A 16 mm hinge pin needs something to keep it from sliding out and from turning in its cheek plate.

Take the pin's axis as datum, looking at the cheek's outer face. The pin has a slot there, 3.2 mm wide, which begins flush with that face. The slot's floor is a flat, 5 mm below the axis. The cheek has two M5 threads, 19 mm below the axis and 9 mm to either side.

Friction in the bushes turns the pin with about 3 N m; the force along the pin is small. The joint is taken apart when its bushes wear, so the part must come off with hand tools from outside. Indoors, wiped with water-based cleaner. We build 40 a year.

A flat plate that drops into the slot does both jobs at once. It is laser cut from 3 mm stainless 304, which leaves 0.2 mm of play in the slot.

The plate is 32 x 22 mm. Its straight upper edge lies 5.2 mm below the pin's axis, 0.2 mm under the slot's flat. If the pin tries to turn, a corner of the flat meets this edge after about 2 degrees. The flat reaches some 6 mm from the middle, so 3 N m becomes roughly 500 N, which the plate takes edge-on.

Two 5.5 mm holes match the M5 threads and leave 4.25 mm of metal at the sides. Two screws rather than one keep the plate itself from swinging away. The 3 mm corner radii leave nothing sharp beside the hinge.

The model, in OpenSCAD:

```openscad
// Keeper.

$fn = 96;

clear_m5 = 5.5;
weld_play = 0.2;
bush_bore = 16;
keeper = [32, 22];
keeper_t = 3;
keeper_bite = 3;
keeper_pitch = 18;
keeper_z = -19;
keeper_r = 3;
keeper_holes = [for (s = [-1, 1]) [s * keeper_pitch / 2, keeper_z]];
eps = 0.01;

top = keeper_bite - bush_bore / 2 - weld_play;

module rectangle_rounded(size, r) {
    offset(r) offset(delta = -r) square(size, center = true);
}

// A flat plate with round holes [x, y], all of diameter d.
module plate(thickness, holes, d) {
    difference() {
        linear_extrude(thickness) children();
        for (p = holes)
            translate([p[0], p[1], -eps])
                cylinder(d = d, h = thickness + 2 * eps);
    }
}

plate(keeper_t, keeper_holes, clear_m5)
    translate([0, top - keeper[1] / 2])
        rectangle_rounded(keeper, keeper_r);
```
